This wheel turns a robot's track round at each end of the run: four per robot, one robot a year.

The track is 06B-1 roller chain. Its plates are 8.26 mm high, and its 3.3 mm pins are 13.5 mm long. The pads' fixings hang over the pin ends, down to 4.2 mm outside the pins' centre line. The wheel must guide the chain sideways and stay clear of the fixings.

The wheel's axle lies 46.4 mm above the ground, and the pins of the lower run 10 mm above it. The wheel runs on two ball bearings 8 × 22 × 7 mm, whose outer faces are 22 mm apart; nothing may project past these. Full track pull is 92 N in each of the two runs, so about 185 N on the wheel, at some 90 rpm. Expect wet grit.

The chain's plates roll on the wheel, so it needs no teeth, only a floor and two flanges. From axle to the plates' edge is 46.4 - 10 - 4.1 = 32.3 mm, and a floor radius of 32 fits under that.

The groove is 14.4 mm wide at the floor and opens to 16.8 mm to lead the chain in. A chain that wanders meets a flange with its pin ends after about 0.9 mm. The flanges stand 7 mm high. They must pass the pins' far side at 6.1 mm, yet stay under the pad fixings at 8.3.

It is printed in PLA with its axis upright, and with supports under the upper flange. A print isn't round enough for a bearing, so both seats are reamed to 21.93 mm, for a light press. Each ends at a shoulder 4 mm from the middle, which puts the bearings' outer faces 22 mm apart. Seven 13 mm windows between seat and groove save weight.

CAD program (CadQuery, mm):

```python
"""Idler."""

import cadquery as cq

BEARING_D = 22
BEARING_W = 7
PRESS = 0.07
LEAD_IN = 0.4
IDLER_R = 32
WHEEL_FLANGE, WHEEL_GROOVE = 7, (14.4, 16.8)  # the flanges reach past the pins' ends; the groove's width at floor and mouth
PLATE_GAP = 26  # between the two frame plates that hold the wheel's axle
WHEEL_SHIM = 2  # between each of these plates and its bearing
WHEEL_SHOULDER = PLATE_GAP / 2 - WHEEL_SHIM - BEARING_W
IDLER_W = PLATE_GAP - 2 * WHEEL_SHIM

radius = IDLER_R
wide = IDLER_W
windows = 7

half, (floor, mouth), seat, shoulder = wide / 2, WHEEL_GROOVE, (BEARING_D - PRESS) / 2, WHEEL_SHOULDER
upper = [
    (radius, floor / 2),
    (radius + WHEEL_FLANGE, mouth / 2),
    (radius + WHEEL_FLANGE, half),
    (seat + LEAD_IN, half),
    (seat, half - LEAD_IN),
    (seat, shoulder),
    (seat - 1.2, shoulder - 1.2),
]
wheel = (
    cq.Workplane("XZ")
    .polyline(upper + [(r, -z) for r, z in upper[::-1]])
    .close()
    .revolve(360, (0, 0, 0), (0, 1, 0))
    .copyWorkplane(cq.Workplane("XY", origin=(0, 0, half)))
    .polarArray((radius + seat) / 2, 0, 360, windows)
    .hole(radius - seat - 8)
)

result = wheel
```
